This piece closes the lower end of a vacuum capacitor, carries its fixed electrode and is also its lower terminal, for 70 A rms at 13.56 MHz. A flat copper bar lies on the terminal face, held by six M4 screws on a 57 mm circle that reach 6 mm in; measured from that face, a copper collar of 69.6 mm bore and 72 mm outside diameter begins at 12.05 mm, and the flat back of the electrode, 67 mm across, lies at 15 mm, with a central recess 16 mm wide and 1.1 mm deep by which it must be centred within 0.015 mm. We need 3,000 a year, at most 300 g each, that survive sealing in a vacuum furnace at 800 °C and then stay tight for life against 1 bar of outside air, with the body at up to 110 °C.

Terminal and vacuum wall are one piece of oxygen-free copper, which carries the current and gives off little gas. It is forged with its ring raised, then turned, drilled and tapped.

- **Ring:** 64 mm outside and 50 mm inside, centred on the screw circle. A solid boss would add about 190 g and break the mass limit.
- **Holes:** threaded 8 mm deep and drilled 10 mm into the 11 mm ring, so 5 mm of copper remains before the vacuum.
- **Plate:** 4 mm thick. As a freely supported disc under 1 bar it sees 1.24 × 0.1 × (34.8/4)² = 9 N/mm², low even for furnace-soft copper.
- **Collar seat:** a 69.5 mm plug leaves 0.05 mm all round for braze. The 71.2 mm lip sets the height and leaves a 0.4 mm step for a fillet.
- **Pilot:** 15.97 mm across centres the electrode. At 1 mm high it stays clear of the recess floor.

The air side is silvered after the furnace, because silver on copper melts from 780 °C.

The model, in CadQuery:

```python
"""Bottom plate, drawn upside down: the terminal face is on top, at z = 11, and the vacuum side faces down."""

import cadquery as cq

EDGE = 0.3
BRAZE_PLAY, CENTRING_PLAY = 0.1, 0.03  # on the diameter of a brazed seat, and of one that centres an electrode
COLLAR_BORE = 69.6
RING_D, RING_BORE, RING_H, RING_FILLET = 64, 50, 11, 0.8
MOUNT_CIRCLE, MOUNT_N, MOUNT_THREAD, MOUNT_SINK = 57, 6, 4, 4.8
MOUNT_PITCH, MOUNT_DEPTH, MOUNT_DRILL_DEPTH = 0.7, 8, 10
LIP_D, LIP_H = 71.2, 1
PLATE_T = 4
PLATE_D = COLLAR_BORE - BRAZE_PLAY
RECESS_D = 16
RECESS_DEPTH = 1.1
PILOT_D, PILOT_H = RECESS_D - CENTRING_PLAY, RECESS_DEPTH - BRAZE_PLAY


def disc(d, z0, z1):
    """A round boss between two heights."""
    return cq.Workplane("XY", origin=(0, 0, z0)).circle(d / 2).extrude(z1 - z0)


def end_plate():
    """The mounting ring stands on z = 0; the plate below it plugs the collar."""
    ring = (
        cq.Workplane("XY")
        .circle(RING_D / 2)
        .circle(RING_BORE / 2)
        .extrude(RING_H)
        .faces(">Z")
        .edges()
        .chamfer(EDGE)
    )
    plug = disc(PLATE_D, -PLATE_T, -LIP_H).faces("<Z").edges().chamfer(EDGE)

    # the box takes in both feet of the ring, but not the rim of the lip
    reach = (RING_D + LIP_D) / 4
    feet = cq.selectors.BoxSelector((-reach, -reach, -0.1), (reach, reach, 0.1), boundingbox=True)

    return (
        disc(LIP_D, -LIP_H, 0)
        .union(plug)
        .union(ring)
        .edges(feet)
        .fillet(RING_FILLET)
        .faces(">Z")
        .workplane(origin=(0, 0, RING_H))
        .polarArray(MOUNT_CIRCLE / 2, 0, 360, MOUNT_N)
        .cskHole(MOUNT_THREAD, MOUNT_SINK, 90, MOUNT_DEPTH)
        .polarArray(MOUNT_CIRCLE / 2, 0, 360, MOUNT_N)
        .hole(MOUNT_THREAD - MOUNT_PITCH, MOUNT_DRILL_DEPTH)
    )


pilot = disc(PILOT_D, -PLATE_T - PILOT_H, -PLATE_T).faces("<Z").edges().chamfer(EDGE)

result = end_plate().union(pilot)
```
